Each roller of a mecanum wheel spins on a plain axle held in two plastic lugs. The lugs are 4 mm thick, with faces 36.4 mm apart, 2.6 mm holes and flat backs. The roller's bore is 2.75 mm and 34 mm long; a washer with a 2.7 mm bore lies at each end.

The axle goes in from one side after the roller and washers are in place. It must then stay put in both directions for the wheel's life, without squeezing the lugs together, because the roller needs its end play. It may stand at most 1 mm proud of either lug's back. Worst load is 22 N across the middle. We use 36,000 a year, so fitting has to be quick. Dry indoor use.

A semi-tubular rivet is both axle and fastening, and it is fitted in one stroke. It is cold headed from soft C10C wire, which can be rolled over without cracking, and zinc plated.

The shank is 2.5 mm across, with a grip of 36.4 + 2 x 4 = 44.4 mm. With the whole load at mid-span it sees 22 x 36.4 / 4 = 200 N mm, or 130 MPa; the roller's core spreads the load, so the true figure is lower.

The head is 4.2 mm across and 0.8 mm high. The tail has a 1.7 mm bore, reaching 1.2 mm into the lug, which leaves a 0.4 mm wall to roll outwards into a 3.8 mm rim. Both are too wide for the 2.6 mm holes. The riveting tool closes to a fixed stop, so the lugs aren't drawn together.

The model, in FreeCAD:

```python
"""Roller axle. It slides in until its head meets the outer lug. The riveter closes to a stop, so the lugs aren't drawn together."""

import FreeCAD as App
import Part
from FreeCAD import Vector

TREAD_L = 32
FLANGE_T = 1
AXLE_D = 2.5
AXLE_HEAD_D = 4.2
AXLE_HEAD_H = 0.8
AXLE_EDGE_R = 0.2
TAIL_BORE, TAIL_BORE_L, CLINCH_D, CLINCH_T = 1.7, 1.2, 3.8, 0.4  # its hollow tail, rolled over the inner lug
WASHER_T = 0.8
END_PLAY = 0.8  # leaves room for the nylon core to swell in damp air
LUG_T = 4
CORE_L = TREAD_L + 2 * FLANGE_T
LUG_GAP = CORE_L + 2 * WASHER_T + END_PLAY
AXLE_GRIP = LUG_GAP + 2 * LUG_T

shank = Part.makeCylinder(AXLE_D / 2, AXLE_GRIP, Vector(0, 0, -AXLE_GRIP / 2))
head = Part.makeCylinder(AXLE_HEAD_D / 2, AXLE_HEAD_H, Vector(0, 0, AXLE_GRIP / 2))
clinch = Part.makeCylinder(CLINCH_D / 2, CLINCH_T, Vector(0, 0, -AXLE_GRIP / 2 - CLINCH_T))
axle = shank.multiFuse([head, clinch])

faces = sorted(axle.Faces, key=lambda f: f.CenterOfMass.z)
axle = axle.makeFillet(AXLE_EDGE_R, faces[0].Edges + faces[-1].Edges)

bore = Part.makeCylinder(TAIL_BORE / 2, CLINCH_T + TAIL_BORE_L, Vector(0, 0, -AXLE_GRIP / 2 - CLINCH_T))
axle = axle.cut(bore)

result = axle
Part.show(result)
```
